Background: a drone's rotor arm is a carbon tube that folds back by hand. This part joins the tube to its hinge, on the left side of the craft, tail and nose alike.

- Datum: the plane midway along the fold pin; x outward, y toward the folding side, with the arm's axis crossing at the origin and rising 10 degrees from x.
- The 10 mm fold pin stands at y 30, in two bushes 12 mm outside with 1 mm flanges. The fork round it is 40.2 mm wide, and its floor, the stop, is at x -12.
- The tube is 50 mm outside.
- A latch rod, M5, pushes on a 10 mm cross pin at x 36.5, y -31, in bushes 12 mm outside. The latch lever's cheeks leave 25.8 mm there.
- A small catch is screwed on beside the lever, and a 4 mm sensor must see the lever.
- A 20 mm cable plug passes through.
- Loads: 170 N m of bending at the pin, 2.4 kN in the rod.
- 160 a year.

Everything here hangs on the angle between pin and tube, so it is one piece of 7075-T6, milled and reamed.

The tongue is 38 mm thick. With the two bush flanges it fills 40 of the fork's 40.2 mm, and its full thickness sets the bushes as far apart as the fork allows, which keeps their load down. Round the fold pin's bushes 5.5 mm of metal remains. The tongue's end is flat and butts on the fork's floor.

The tube is bonded into a seat 50.1 mm wide and 60 mm deep, about 9,400 mm2 of glue. The barrel is 55 mm outside. Rivet holes sit near the tube's inner end, where it bends least.

A 24 mm thick ear carries the rod's cross pin between the lever's cheeks, and a 7 mm slot lets the rod swing. The collar behind the tube gives the lever a place to land, with the sensor's hole beside it. A 22 mm way, flared at the stop face, passes the plug. Two M3 threads take the catch.

The two reamed bores, for the fold pin's bushes and the cross pin's, have a 1 mm chamfer at both mouths, since a bush is pressed in from each side. On a sharp edge the fold bush's flange would ride on the radius at its root, and the fork has only 0.2 mm to spare.

The part in CadQuery (millimetres):

```python
"""Left arm socket."""

import math
import cadquery as cq

LEAN = 10  # of the fold pins along the arm, so that the folded arms stack
PIN_OFFSET = 30  # from the arm's axis toward the side that it folds to
BORE_LEAD = 0.8  # chamfer at the tube's seats
BUSH_D = 12
BUSH_LEAD = 1  # chamfer at a reamed hole
FORK_FLOOR = -12
CABLE_BORE, WAY_Y, WAY_Z = 22, 6, -2.5  # the wires' way runs in one line through fork and tongue
DISH_D, DISH_DEPTH = 26, 4  # its mouth is flared, so that the stop face closes clear of the wires
TONGUE_HALF, TONGUE_SIDES = 19, (-13, 21)
COLLAR_BACK, COLLAR_TOP_R, BARREL_FROM, BARREL_TO, BARREL_D = 54, 16, 65, 125, 55
EAR_HALF, ROD_SLOT = 12, 7
EAR_PIN = (36.5, -31)
TUBE_D = 50
TUBE_PLAY = 0.1
RIVET_HOLE = 4.1  # blind rivets 4 x 8 hold every round tube in its socket

lean = math.radians(LEAN)
ARM = cq.Plane(origin=(0, 0, 0), xDir=(math.cos(lean), 0, math.sin(lean)), normal=(-math.sin(lean), 0, math.cos(lean)))
ALONG_ARM = cq.Plane(origin=(0, 0, 0), xDir=(0, 1, 0), normal=(math.cos(lean), 0, math.sin(lean)))  # sketch across the arm
DISH_AT = (FORK_FLOOR, WAY_Y, FORK_FLOOR * math.tan(lean) + WAY_Z / math.cos(lean))

SOCKET_RIVET = BARREL_FROM + 16  # backs up the glue, at the end where the tube bends least
CATCH_SCREWS = [(39.5, -8.5), (49.5, -8.5)]
CATCH_D, CATCH_PITCH, CATCH_DEPTH = 3, 0.5, 7
SENSOR_D = 4
SENSOR_AT = (58.5, -BARREL_D / 2, 16.4)


def reamed(x, y, half):
    """A bush goes in at each mouth, and needs its chamfer."""
    r = BUSH_D / 2
    return (
        cq.Workplane("XZ", origin=(x, y, 0))
        .polyline([
            (0, -half), (r + BUSH_LEAD, -half), (r, BUSH_LEAD - half),
            (r, half - BUSH_LEAD), (r + BUSH_LEAD, half), (0, half),
        ])
        .close()
        .revolve(360, (0, 0, 0), (0, 1, 0))
    )


def blind_tapped(x, y):
    """A blind thread ends in three pitches of tap drill and its point."""
    r, core = CATCH_D / 2, (CATCH_D - CATCH_PITCH) / 2
    deep = CATCH_DEPTH + 3 * CATCH_PITCH
    return (
        cq.Workplane("XZ", origin=(x, y, TONGUE_HALF))
        .polyline([
            (0, 0), (r, 0), (r, -CATCH_DEPTH), (core, -CATCH_DEPTH),
            (core, -deep), (0, -deep - core * math.tan(math.radians(31))),
        ])
        .close()
        .revolve(360, (0, 0, 0), (0, 1, 0))
    )


(near, far), half, (ex, ey) = TONGUE_SIDES, BARREL_D / 2, EAR_PIN

# collar
collar = (
    cq.Workplane(ALONG_ARM)
    .workplane(offset=40)
    .moveTo(-half, -45)
    .lineTo(half, -45)
    .lineTo(half, half - COLLAR_TOP_R)
    .tangentArcPoint((half - COLLAR_TOP_R, half), relative=False)
    .lineTo(COLLAR_TOP_R - half, half)
    .tangentArcPoint((-half, half - COLLAR_TOP_R), relative=False)
    .close()
    .extrude(BARREL_FROM - 40)
)
collar = collar.intersect(
    cq.Workplane("XY")
    .box(BARREL_TO - COLLAR_BACK, BARREL_D, 60 + TONGUE_HALF, centered=(False, True, False))
    .translate((COLLAR_BACK, 0, -TONGUE_HALF))
)

barrel = cq.Workplane(ALONG_ARM).workplane(offset=BARREL_FROM).circle(half).extrude(BARREL_TO - BARREL_FROM)

tongue = (
    cq.Workplane("XY")
    .moveTo(FORK_FLOOR + 2, near)
    .lineTo(COLLAR_BACK - 4.5, near)
    .tangentArcPoint((COLLAR_BACK, near - 4.5), relative=False)
    .lineTo(COLLAR_BACK, -20)
    .lineTo(COLLAR_BACK + 4, -20)
    .lineTo(COLLAR_BACK + 4, 26)
    .lineTo(COLLAR_BACK, 26)
    .lineTo(COLLAR_BACK, far + 4.5)
    .tangentArcPoint((COLLAR_BACK - 4.5, far), relative=False)
    .lineTo(11.5 + 5, far)
    .tangentArcPoint((11.5, far + 5), relative=False)
    .lineTo(11.5, PIN_OFFSET)
    .threePointArc((0, PIN_OFFSET + 11.5), (-11.5, PIN_OFFSET))
    .lineTo(-11.5, 28)
    .lineTo(FORK_FLOOR, 25)
    .lineTo(FORK_FLOOR, near + 2)
    .tangentArcPoint((FORK_FLOOR + 2, near), relative=False)
    .close()
    .extrude(TONGUE_HALF, both=True)
)

ear = (
    cq.Workplane("XY")
    .polyline([
        (20, near + 3), (20, near), (ex - 8.5, near), (ex - 8.5, ey - 8.5), (ex + 7, ey - 8.5),
        (COLLAR_BACK - 2, -half), (COLLAR_BACK + 4, -half), (COLLAR_BACK + 4, near + 3),
    ])
    .close()
    .extrude(EAR_HALF, both=True)
)
for x, y, r in [(ex - 8.5, near, 4.5), (ex - 8.5, ey - 8.5, 8.5), (ex + 7, ey - 8.5, 7), (COLLAR_BACK - 2, -half, 4.5)]:
    ear = ear.edges(cq.selectors.NearestToPointSelector((x, y, 0))).fillet(r)

socket = collar.union(barrel).union(tongue).union(ear)

# the rod swings here
slot_length = COLLAR_BACK + 4 - 20
socket = socket.cut(
    cq.Workplane("XZ", origin=(20 + slot_length / 2, ey + 8, 0))
    .slot2D(slot_length, ROD_SLOT)
    .extrude(50 + ey + 8)
)

# tube seat
seat_r = (TUBE_D + TUBE_PLAY) / 2
socket = socket.cut(
    cq.Workplane(ARM)
    .polyline([
        (BARREL_TO, 0), (BARREL_TO, seat_r + BORE_LEAD), (BARREL_TO - BORE_LEAD, seat_r),
        (BARREL_FROM, seat_r), (BARREL_FROM, 0),
    ])
    .close()
    .revolve(360, (0, 0, 0), (1, 0, 0))
)

# the wires' way and its dish
dish = cq.Solid.makeCone(DISH_D / 2, DISH_D / 2 - DISH_DEPTH, DISH_DEPTH, cq.Vector(*DISH_AT), cq.Vector(1, 0, 0))
socket = socket.cut(cq.Workplane(obj=dish))

# Reamed right through
socket = socket.cut(reamed(0, PIN_OFFSET, TONGUE_HALF)).cut(reamed(ex, ey, EAR_HALF))

# Both walls of a round socket
socket = socket.cut(
    cq.Workplane(ARM).center(SOCKET_RIVET, 0).circle(RIVET_HOLE / 2).extrude(BARREL_D, both=True)
)
socket = socket.cut(
    cq.Workplane("XZ", origin=SENSOR_AT).circle((SENSOR_D + 0.1) / 2).extrude(-32)
)
socket = socket.cut(
    cq.Workplane(ALONG_ARM)
    .workplane(offset=BARREL_FROM)
    .center(WAY_Y, WAY_Z)
    .circle(CABLE_BORE / 2)
    .extrude(-(BARREL_FROM - FORK_FLOOR + 4))
)
for x, y in CATCH_SCREWS:
    socket = socket.cut(blind_tapped(x, y))

result = socket
```
